We need the shaft that takes a track's drive from the reducer inside the hull to the sprocket outside. Measure from the hull wall's outer face, outward positive.

- Two 6205 bearings (25 x 52 x 15) sit at -1 to 14 and 53 to 68 mm.
- The reducer's hollow output, 25 mm bore with an 8 mm keyway, runs from -116 to -24. A loose sleeve fills the gap to the inner bearing.
- The sprocket's hub, with the same bore and keyway, runs from 68 to 146.
- An end cap with one M8 screw at each end must clamp these stacks against the bearings.

Peak torque is 117 Nm. The belt pulls sideways with up to 3,000 N at 118 mm. Reducer and hub must slide on by hand. Two hundred a year.

The belt's pull acts 57.5 mm beyond the outer bearing's middle. On 25 mm diameter that gives 172,500 / 1,534 = 112 MPa in bending, and the torque adds 38 MPa in shear, so C45 is enough.

A 31 mm collar fills the 39 mm between the bearings, and both inner rings are clamped against its shoulders. The bearing seats are 25.01 mm for a light press. The rest is 24.96 mm before zinc, so reducer and hub slide on; the seats are masked from the zinc.

The shaft is 260 mm long and ends 1 mm short of the reducer's and the hub's outer faces, so the caps press on those parts and not on the shaft. Each end is tapped M8, 20 mm deep.

Two keyways take 8 x 7 x 50 keys. The key's force is 117 / 0.0125 = 9,400 N, or about 74 MPa on its side in the hub. Each half is turned on the tailstock's centre, and both keyways are milled on the same side.

The model, in OpenSCAD:

```openscad
// Drive shaft.

$fn = 96;
eps = 0.01;

HULL_X = 205;
WALL = 2.5;
DOUBLER = 5;
INNER_X = HULL_X - WALL;
SEAT_X = INNER_X - DOUBLER;
THREAD = 8;
PITCH = 1.25;
TRACK_X = 323;
PLATED_SLIP = 0.04;  // journals and spigots that go in by hand, before their zinc
STAND_U = HULL_X - TRACK_X;
WEB_U = 28;
SHAFT_D = 25;
SHAFT_COLLAR = 31;
KEY_W = 8;
KEY_H = 7;
KEY_DEPTH = 4;
MAIN_W = 15;  // 6205
MAIN_SEATS = [-1, 53];
REDUCER_W = 87;
SLEEVE_L = 92;
TORQUE_ARM_T = 8;
ANCHOR_BUSH_L = 30;
TORQUE_ARM_X = SEAT_X - ANCHOR_BUSH_L / 2;
MOTOR_X = TORQUE_ARM_X - TORQUE_ARM_T / 2 - REDUCER_W / 2;
SHAFT_START = MOTOR_X - SLEEVE_L / 2 + 1 - HULL_X;
SHAFT_END = WEB_U - 1 - STAND_U;
KEYS = [MOTOR_X - HULL_X, -STAND_U - 5];  // their middles, from the wall's outer face
KEY_L = 50;
POINT = 0.3;  // depth of a drill's point, in diameters
SHAFT_TAP = 20;
CHAMFER = 1;

// A blind tapped hole, down from z = 0 to the drill's point.
module tapped_end(thread, pitch, depth) {
    core = round((thread - pitch) * 10) / 10;
    floor_z = depth + 3 * pitch;
    rotate_extrude()
        polygon([
            [0, -floor_z - POINT * core],
            [core / 2, -floor_z],
            [core / 2, -depth],
            [thread / 2, -depth],
            [thread / 2, eps],
            [0, eps]
        ]);
}

module drive_shaft_body() {
    slip = (SHAFT_D - PLATED_SLIP) / 2;
    seat = (SHAFT_D + 0.01) / 2;  // k5 under the bearings
    a = MAIN_SEATS[0];
    b = MAIN_SEATS[1];
    w = MAIN_W;
    rotate_extrude()
        polygon([
            [0, SHAFT_START],
            [slip - CHAMFER, SHAFT_START],
            [slip, SHAFT_START + CHAMFER],
            [slip, a - 1],
            [seat, a],
            [seat, a + w],
            [SHAFT_COLLAR / 2, a + w],
            [SHAFT_COLLAR / 2, b],
            [seat, b],
            [seat, b + w - 1],
            [slip, b + w],
            [slip, SHAFT_END - CHAMFER],
            [slip - CHAMFER, SHAFT_END],
            [0, SHAFT_END]
        ]);
}

// A round-ended keyway along z, cut outward from its floor at x = 0.
module keyway() {
    rotate([90, 0, 90])
        linear_extrude(KEY_H)
            hull()
                for (s = [-1, 1])
                    translate([0, s * (KEY_L - KEY_W) / 2])
                        circle(d = KEY_W);
}

difference() {
    drive_shaft_body();

    translate([0, 0, SHAFT_START])
        mirror([0, 0, 1])
            tapped_end(THREAD, PITCH, SHAFT_TAP);
    translate([0, 0, SHAFT_END])
        tapped_end(THREAD, PITCH, SHAFT_TAP);

    for (z = KEYS)
        translate([SHAFT_D / 2 - KEY_DEPTH, 0, z])
            keyway();
}
```
